- Closes the open side of a small sealed sensor case in black glass-filled PBT, and completes the cable outlet.
- Datum: front bottom corner of the case; y back, z up, x outward from the case's mid-plane.
- Rebate: x 4.4 to 5.2; y 5.1 to 20; z 0 to 29.2. Its front edge steps back to y 5.6 near both ends, round the case's two mounting bosses. The bottom rear corner is cut 7 mm at 45°.
- Room behind: y 6.3 to 19, z 1 to 27.3, same slope, wall 1 mm.
- Cable leaves square to the slope at y 16.5, z 3.5. Its soft bush has a 5.6 mm neck and a 7 mm flange, 1.1 to 2.4 mm inside the slope.
- The case's sloping wall is open there, 7.4 mm wide at the rebate and 7.2 mm at mid-plane.
- Circuit board: rear face y 13.2, edge x 4.1.
- Optical holder: side face x 4.15, within y 6.4 to 12.4 and z 6.9 to 26. The cover must stay clear of it.
- Cable pull 80 N, shared with the case. IP67, -25 to 55 °C.
- 100,000 a year.

The cover has to seal, locate itself and hold half the cable bush. It is injection moulded in PBT-GF30, so it expands with the case and takes the same adhesive.

The plate is 0.8 mm thick and fills the rebate with a 0.1 mm glue gap. A 0.2 mm step drops into the room, 0.1 mm clear all round, and locates it.

A tongue fills the gap in the sloping wall. It narrows from 7.2 to 7.0 mm towards the middle, so it enters freely. Its half-round seat is 5.4 mm across and squeezes the 5.6 mm neck.

The flange pushes the tongue outward under cable pull. A fork 8.8 mm wide therefore reaches behind the case wall on both sides. It stands 0.1 mm off that wall, so adhesive must fill this gap too. Left dry, the fork would not bear until the glued seam had given by 0.1 mm, and the seam would carry the load alone.

A small rib stands 0.1 mm behind the board's edge and backs it. Five slanting grooves, 0.25 mm deep, mark the outer face.

The part in CadQuery (millimetres):

```python
"""Side cover."""

from math import sqrt
import cadquery as cq

WIDTH, DEPTH, HEIGHT = 10.4, 20, 31
WALL = 1
THIN = 0.8
PLAY = 0.1
BOND = 0.1
EDGE_R = 0.5
SLOPE = 7
SIDE = WIDTH / 2
INNER, SEAM = SIDE - WALL, SIDE - THIN
COVER_Y, COVER_JOG, COVER_TOP, JOG_Z = 5.2, 0.5, 29.1, 5
GROOVES, GROOVE_PITCH, GROOVE_W, GROOVE_DEEP = 5, 0.9, 0.45, 0.25
ROOM_Y, ROOM_TOP = 6.3, 27.3
RECEIVER_Z = 18.9
BOARD_T = 0.8
BOARD_Y = 12.4
BOARD_BACK = BOARD_Y + BOARD_T
BUSH_SEAT = 5.4
FLANGE_D = 7
TONGUE_W = 7.2
EXIT = cq.Plane(origin=(0, DEPTH - SLOPE / 2, SLOPE / 2), xDir=(1, 0, 0), normal=(0, 1, -1))


def cover_plate():
    """The seam steps back round both mounting bosses."""
    back = COVER_Y + COVER_JOG
    return (
        cq.Workplane("YZ", origin=(SEAM, 0, 0))
        .polyline([(back, 0), (DEPTH - SLOPE, 0), (DEPTH, SLOPE), (DEPTH, COVER_TOP), (back, COVER_TOP),
                   (back, HEIGHT - JOG_Z + COVER_JOG), (COVER_Y, HEIGHT - JOG_Z - COVER_JOG),
                   (COVER_Y, JOG_Z + COVER_JOG), (back, JOG_Z - COVER_JOG)])
        .close()
        .extrude(THIN)
        .edges("|X").edges(">Z").edges("<Y")
        .fillet(EDGE_R)
    )


def room_step():
    cut = SLOPE + WALL * (sqrt(2) - 1)
    return (
        cq.Workplane("YZ", origin=(SEAM, 0, 0))
        .polyline([(ROOM_Y, WALL), (DEPTH - cut, WALL), (DEPTH - WALL, cut), (DEPTH - WALL, ROOM_TOP), (ROOM_Y, ROOM_TOP)])
        .close()
        .offset2D(-BOND)
        .extrude(INNER - SEAM)
        .edges("|X")
        .fillet(EDGE_R - BOND)
    )


def tongue():
    """The part of the sloping wall that belongs to the side cover and shuts on the bush."""
    half = TONGUE_W / 2
    return (
        cq.Workplane(EXIT)
        .polyline([(0, PLAY - half), (SEAM, -half), (SEAM, half), (0, half - PLAY)])
        .close()
        .extrude(-WALL - PLAY)
    )


grooves = (
    cq.Workplane(EXIT)
    .pushPoints([(SIDE, 0, -GROOVE_PITCH * (k + 1)) for k in range(GROOVES)])
    .box(2 * GROOVE_DEEP, HEIGHT, GROOVE_W)
)
cover = cover_plate().cut(grooves)

# half of the cable seat, backed against the bush's pull by a fork that lies behind the case's wall
fork = (
    cq.Workplane(EXIT)
    .workplane(offset=-WALL - PLAY)
    .moveTo(SEAM / 2, 0)
    .rect(SEAM, TONGUE_W + 2 * THIN)
    .extrude(-WALL)
)
flange = cq.Workplane(EXIT).workplane(offset=-WALL - PLAY).circle(FLANGE_D / 2 + PLAY).extrude(-WALL)
bush = cq.Workplane(EXIT).circle(BUSH_SEAT / 2).extrude(1.5 * WALL, both=True)
cover = cover.union(tongue()).union(fork.cut(flange)).cut(bush)

# a step that locates it, and a rib behind the board's edge
rib = (
    cq.Workplane("YZ", origin=(INNER, 0, 0))
    .moveTo(BOARD_BACK + BOND + THIN / 2, (RECEIVER_Z + ROOM_TOP - WALL) / 2)
    .rect(THIN, ROOM_TOP - WALL - RECEIVER_Z)
    .extrude(-THIN / 2)
)
cover = cover.union(room_step()).union(rib)

result = cover
```
